This link joins the elbow of a welding robot to its wrist. Distances run from the face of the elbow's socket.

- Elbow end, at 0: a Ø82 H7 socket, 16 mm deep, in a Ø94 neck, with 28 radial M3 screws 6 mm inside its face. They reach in to a radius of 36.4 mm.
- Wrist end, at 428 mm: a Ø64 H7 socket, 12 mm deep, in a Ø76 neck, with 18 such screws, also 6 mm inside. They reach in to 27.4 mm.
- Each socket has a slot for a Ø3 clocking pin, 4 mm inside its face and midway between two screws; the two slots are in line.
- A silicone band round each neck covers the screws.
- Bending: 204 N m at the elbow, 70 N m at the wrist; twist 45 N m.
- A loose cable bundle runs through and must not rub on the wall.
- Both joints closed against dust and splashes. Every gram counts at the shoulder.
- 600 a year.

Bending falls toward the wrist, so the link tapers from Ø94 to Ø76. It is a cored A356 casting with a 4.5 mm wall; turning and boring a 455 mm tube from bar would cost more and waste most of the metal.

Each end has a turned spigot, 0.04 mm smaller than its socket, with tapped holes for the radial screws. The inside narrows there, so that the threads have 4.6 mm of metal. At the elbow spigot, with 28 holes taken off, 204 N m gives 204,000 / 13,400 = 15 MPa, which is low for this alloy. Each clocking pin's hole goes right through: at the 4.5 mm that the pin needs, it would stop 0.1 mm short of the inside, a skin that the drill would burst. The hole so has no floor, and the pin is pressed in until 1.5 mm stands out.

A 7 × 12 mm bar is cast across each mouth. It takes the lathe's centre, so both spigots can be turned true to each other, and afterwards the cables are tied to it, away from the wall. A step at each shoulder holds a 2 mm O-ring in 1.6 mm of room, which squeezes it tight.

The part in FreeCAD (millimetres):

```python
"""Forearm."""

import FreeCAD as App
import Part
from FreeCAD import Vector
from math import cos, radians, sin, tan

FOREARM = 568
SLIP = 0.04
DOWEL_GRIP = 0.02
LEAD_IN = 0.5
SCREW_PITCH = 0.5

BAND_LAND = 2
BAND_GROOVE = 0.5
HEAD_SUNK = 0.1
SEAM_PIN_D, SEAM_PIN_LENGTH, SEAM_PIN_Z, SEAM_PIN_OUT = 3, 6, -4, 1.5
THIN_RING, THIN_RING_ROOM = 2, 1.6


class Seam:
    def __init__(self, d, band, spigot, depth, m, length, count, play=SLIP):
        self.d, self.spigot, self.depth = d, spigot, depth
        self.m, self.length, self.play = m, length, play
        self.seat_r = d / 2 - BAND_GROOVE - HEAD_SUNK
        self.screw_depth = BAND_LAND + band / 2
        self.angles = [(k + 0.5) * 360 / count for k in range(count)]


FOREARM_SEAM = Seam(d=94, band=8, spigot=82, depth=16, m=3, length=10, count=28)
CUFF_SEAM = Seam(d=76, band=8, spigot=64, depth=12, m=3, length=10, count=18)
SMALL_NECK = 64  # the wrist socket's face lies that far from the joint's axis
LINK_WALL = 4.5
LINK_BAR_W, LINK_BAR_H, LINK_BAR_Z = 7, 12, 3  # cast across each mouth, for the lathe's centre and the cables' tie
CENTRE_D, CENTRE_CONE, CENTRE_DEPTH = 1.6, 3.35, 4  # DIN 332 A
BEND_NECK = 76
FOREARM_LENGTH = FOREARM - BEND_NECK - SMALL_NECK
FOREARM_ROWS = [(0, 47), (70, 43), (160, 40), (280, 38.6), (FOREARM_LENGTH, 38)]


def polar(r, angle, z=0):
    return Vector(r * cos(radians(angle)), r * sin(radians(angle)), z)


def section(profile):
    """The corners (r, z) of a turned profile, on the XZ plane."""
    return [Vector(r, 0, z) for r, z in profile]


def revolved(wire):
    return Part.Face(wire).revolve(Vector(0, 0, 0), Vector(0, 0, 1), 360)


def make_ring(profile):
    points = section(profile)
    return revolved(Part.makePolygon(points + points[:1]))


def annulus(bore, d, low, high):
    return [(bore / 2, low), (d / 2, low), (d / 2, high), (bore / 2, high)]


LEFT = Vector(-1, 0, 0)


def spigot_holes(seam):
    """The pressed pin's hole and the tapped holes, all through the spigot's wall."""
    engaged = seam.length - (seam.seat_r - seam.spigot / 2) + 4
    thread = round(engaged + 1.6 * SCREW_PITCH, 1)
    pin = Part.makeCylinder((SEAM_PIN_D - DOWEL_GRIP) / 2, SEAM_PIN_LENGTH - SEAM_PIN_OUT + 1,
                            Vector(seam.spigot / 2, 0, SEAM_PIN_Z), LEFT)
    return [pin] + [Part.makeCylinder(seam.m / 2, thread, polar(seam.spigot / 2, a, -seam.screw_depth), polar(-1, a))
                    for a in seam.angles]


def link_ends(length):
    """The frames of the sockets that take a link's two spigots."""
    return App.Placement(), App.Placement(Vector(0, 0, length), App.Rotation(Vector(1, 0, 0), 180))


def spigot_profile(seam):
    """From the shoulder to the tip, measured away from the link."""
    r = (seam.spigot - seam.play) / 2
    return [(r, 0), (r, seam.depth - 0.5 - LEAD_IN), (r - LEAD_IN, seam.depth - 0.5), (0, seam.depth - 0.5)]


def end_profile(rows, low_end, high_end):
    """From the flank's high end over the axis to its low end."""
    return [(r, rows[-1][0] + z) for r, z in high_end] + [(r, rows[0][0] - z) for r, z in low_end[::-1]]


def link_body(rows, seams):
    flank = section([(r, z) for z, r in rows])
    curve = Part.BSplineCurve()
    curve.interpolate(flank)
    ends = section(end_profile(rows, *[spigot_profile(s) for s in seams]))
    outline = Part.makePolygon([flank[-1]] + ends + [flank[0]])
    return revolved(Part.Wire([curve.toShape()] + outline.Edges))


def link_room(rows, seams, reach=25):
    """The cored inside of a link, which narrows under its spigots"""
    inset = 16
    (z0, r0), (z1, r1), (z2, r2), (z3, r3) = *rows[:2], *rows[-2:]
    inner = [(z0 + inset, r0 + (r1 - r0) * inset / (z1 - z0)), *rows[1:-1], (z3 - inset, r3 + (r2 - r3) * inset / (z3 - z2))]
    ends = [[(s.seat_r - s.length, inset - 10), (s.seat_r - s.length, inset + reach), (0, inset + reach)] for s in seams]
    return make_ring([(r - LINK_WALL, z) for z, r in inner] + end_profile(inner, *ends))


def link_bar(seam):
    reach = seam.spigot / 2 - 2
    bar = Part.makeBox(LINK_BAR_W, 2 * reach, LINK_BAR_H, Vector(-LINK_BAR_W / 2, -reach, LINK_BAR_Z - LINK_BAR_H / 2))
    return bar.makeFillet(1.5, [e for e in bar.Edges if e.BoundBox.YLength > reach])


def centre_hole_profile():
    face = LINK_BAR_Z - LINK_BAR_H / 2
    return [(0, face), (CENTRE_CONE / 2, face), (CENTRE_D / 2, face + (CENTRE_CONE - CENTRE_D) / 2 / tan(radians(30))), (CENTRE_D / 2, face + CENTRE_DEPTH), (0, face + CENTRE_DEPTH)]


def thin_ring_bore(seam):
    return seam.d - 2 * THIN_RING


rows = FOREARM_ROWS
seams = (FOREARM_SEAM, CUFF_SEAM)

bars = []
cuts = []
for frame, seam in zip(link_ends(rows[-1][0]), seams):
    matrix = frame.toMatrix()
    bars.append(link_bar(seam).transformed(matrix))
    tools = [make_ring(centre_hole_profile()),
             make_ring(annulus(thin_ring_bore(seam), seam.d + 1, 0, THIN_RING_ROOM))]
    cuts += [tool.transformed(matrix) for tool in tools + spigot_holes(seam)]

link = link_body(rows, seams).cut(link_room(rows, seams))
link = link.multiFuse(bars).removeSplitter()
link = link.cut(cuts)

result = link
Part.show(result)
```
